Three hundred times a year, a robot's turntable needs a holder for the arm that grips its moving cable loop. It is screwed to an upright face with two M4 threads, 22 mm apart on a level line; measured from the point midway between them, the arm lies against a vertical plane 26 mm to one side, and is fixed from outside by two M4 screws 6 mm up, at 15 and 26 mm out from the face. The loop is clamped 70 mm out and 86 mm beyond that plane, where it or a careless hand may pull with 50 N in a dusty workshop, and the arm must be earthed through this piece.

The long reach decides the thickness. A level pull of 50 N, some 110 mm from the root of the cheek that holds the arm, bends it with 5.5 N m. Where it leaves the web, that cheek is 29 high; in 3 mm sheet the stress is 5,500 / (29 x 3² / 6) = 126 MPa. In 1.5 mm it would be four times as much, and S235 would yield.

I cut one blank by laser and fold it into a channel 52 wide, with a cheek on each side of a web 33 high. The cheeks reach 44 out at the bottom and slope back to 15 at the top, as the upper corner carries nothing.

The web has two 4.5 holes. One cheek has two 5.4 holes for M4 clinch nuts, so the arm's screws go in from outside without a spanner behind. It is powder-coated, with the screw seats left bare for earthing.

The part in build123d (millimetres):

```python
"""Upper bracket: x points up and z out from the face that it is screwed to.

The origin lies on that face, 11 below the point midway between its two threads; the arm lies against the cheek at y = -26.
"""

import math
from typing import NamedTuple
from build123d import *

X = Vector(1, 0, 0)
Z = Vector(0, 0, 1)
CLEAR = {2: 2.4, 3: 3.4, 4: 4.5, 5: 5.5, 6: 6.6, 8: 9, 10: 11}
SHEET, BEND = 1.5, 1.5  # folded edges are round


def rectangle(u, v, r=0):
    return [(u[0], v[0], r), (u[1], v[0], r), (u[1], v[1], r), (u[0], v[1], r)]


class Bolts(NamedTuple):
    m: int
    spots: list
    deep: float = 0  # of the thread that takes them


class Flange(NamedTuple):
    """A leg bent up 90 degrees from a pan's base: outline, holes and windows are (along, height)."""
    side: int
    at: float
    outline: list
    holes: list = []
    windows: list = []


class Pan(NamedTuple):
    """Holes are (u, v, diameter), slots (u, v, width, length, angle); bends have the sheet's thickness as their radius."""
    x: tuple
    y: tuple
    flanges: list
    holes: list = []
    thick: float = SHEET


CLINCH_HOLE = {4: 5.4, 5: 6.4}


def leg(a, b, high, wider=(0, 0), root=SHEET + BEND):
    """A square leg from a to b; above its bend it may be wider at each end, to close a corner."""
    neck = root + 2
    left = [(a, root), (a, neck), (a - wider[0], neck)] if wider[0] else [(a, root)]
    right = [(b + wider[1], neck), (b, neck), (b, root)] if wider[1] else [(b, root)]
    return [*left, (a - wider[0], high), (b + wider[1], high), *right]


BRACKET_W, BRACKET_H, BRACKET_L, BRACKET_TOP, BRACKET_TAB, BRACKET_T = 52, 36, 44, 15, 17, 3
BRACKET_SPAN = (-11, 11)
WEB_HOLE = 11
CHEEK_BOLTS = Bolts(4, [(17, 15), (17, 26)])  # up and out, in the far cheek
BRACKET_BEND = 2 * BRACKET_T
CHEEK_FROM, BRACKET_HALF = BRACKET_BEND + 1, BRACKET_W / 2 - BRACKET_BEND
BRACKET_CHEEK = [(CHEEK_FROM, BRACKET_BEND), (CHEEK_FROM, BRACKET_L), (CHEEK_FROM + 3, BRACKET_L), (BRACKET_H, BRACKET_TOP), (BRACKET_H, BRACKET_BEND)]
BRACKET_SIDES = [Flange(90, BRACKET_W / 2, [(-u, v) for u, v in BRACKET_CHEEK[::-1]]),
                 Flange(270, BRACKET_W / 2, BRACKET_CHEEK, [(*at, CLINCH_HOLE[CHEEK_BOLTS.m]) for at in CHEEK_BOLTS.spots])]
BRACKET_FOOT = Flange(180, 0, leg(1 - BRACKET_HALF, BRACKET_HALF - 1, BRACKET_TAB, root=BRACKET_BEND))
LOWER_BRACKET = Pan((BRACKET_BEND, BRACKET_H), (-BRACKET_HALF, BRACKET_HALF), [BRACKET_FOOT, *BRACKET_SIDES], thick=BRACKET_T)  # its base is the web, x up
UPPER_BRACKET = LOWER_BRACKET._replace(x=(BRACKET_T, BRACKET_H), flanges=BRACKET_SIDES, holes=[(WEB_HOLE, y, CLEAR[4]) for y in BRACKET_SPAN])


def path(points, closed=True):
    """Lines and arcs (start, [middle,] end) through corners (u, v) or (u, v, radius)."""
    spots, runs = [Vector(p[0], p[1]) for p in points], []
    for k, (point, at) in enumerate(zip(points, spots)):
        if len(point) < 3 or not point[2]:
            runs.append([at])
            continue
        a, b = (spots[k - 1] - at).normalized(), (spots[(k + 1) % len(spots)] - at).normalized()
        half = math.acos(a.dot(b)) / 2
        back = point[2] / math.tan(half)
        runs.append([at + a * back, at + (a + b).normalized() * (point[2] / math.sin(half) - point[2]), at + b * back])
    pieces = []
    for k, run in enumerate(runs):
        pieces += [tuple(run)] * (len(run) == 3)
        after = runs[(k + 1) % len(runs)][0]
        if (closed or k < len(runs) - 1) and (after - run[-1]).length > 1e-6:
            pieces.append((run[-1], after))
    return pieces


def sketch(points):
    return Face(Wire([Edge.make_line(*p) if len(p) == 2 else Edge.make_three_point_arc(*p) for p in path(points)]))


def prism(points, on, amount, **how):
    extrude(on * sketch(points), amount, dir=on.z_dir, **how)


def hole_face(hole):
    if len(hole) == 3:
        return Face(Wire.make_circle(hole[2] / 2)).moved(Pos(*hole[:2]))
    u, v, w, long, angle = hole
    return sketch(rectangle((-long / 2, long / 2), (-w / 2, w / 2), w / 2)).moved(Pos(u, v) * Rot(0, 0, angle))


def plate(outline, holes=(), windows=(), thick=SHEET):
    prism(outline, Plane.XY, thick)
    for opening in [*map(hole_face, holes), *map(sketch, windows)]:
        extrude(opening, thick, dir=Z, mode=Mode.SUBTRACT)


def fold(pan, windows=()):
    """The base of a pan, and each leg with its bend and its holes."""
    t = pan.thick
    plate(rectangle(pan.x, pan.y), pan.holes, windows, t)
    for flange in pan.flanges:
        out = X.rotate(Axis.Z, flange.side)
        wall = Plane(out * (flange.at - t), x_dir=Z.cross(out), z_dir=out)
        start, end = flange.outline[0][0], flange.outline[-1][0]
        root = out * (flange.at - 2 * t) + wall.x_dir * start
        strip = Face(Wire.make_polygon([root, root + wall.x_dir * (end - start), root + wall.x_dir * (end - start) + Z * t, root + Z * t]))
        revolve(strip, Axis(root + Z * 2 * t, -wall.x_dir), 90)
        prism(flange.outline, wall, t)
        for opening in [*map(hole_face, flange.holes), *map(sketch, flange.windows)]:
            extrude(wall * opening, t, dir=out, mode=Mode.SUBTRACT)


with BuildPart() as part:
    fold(UPPER_BRACKET)

result = part.part
```
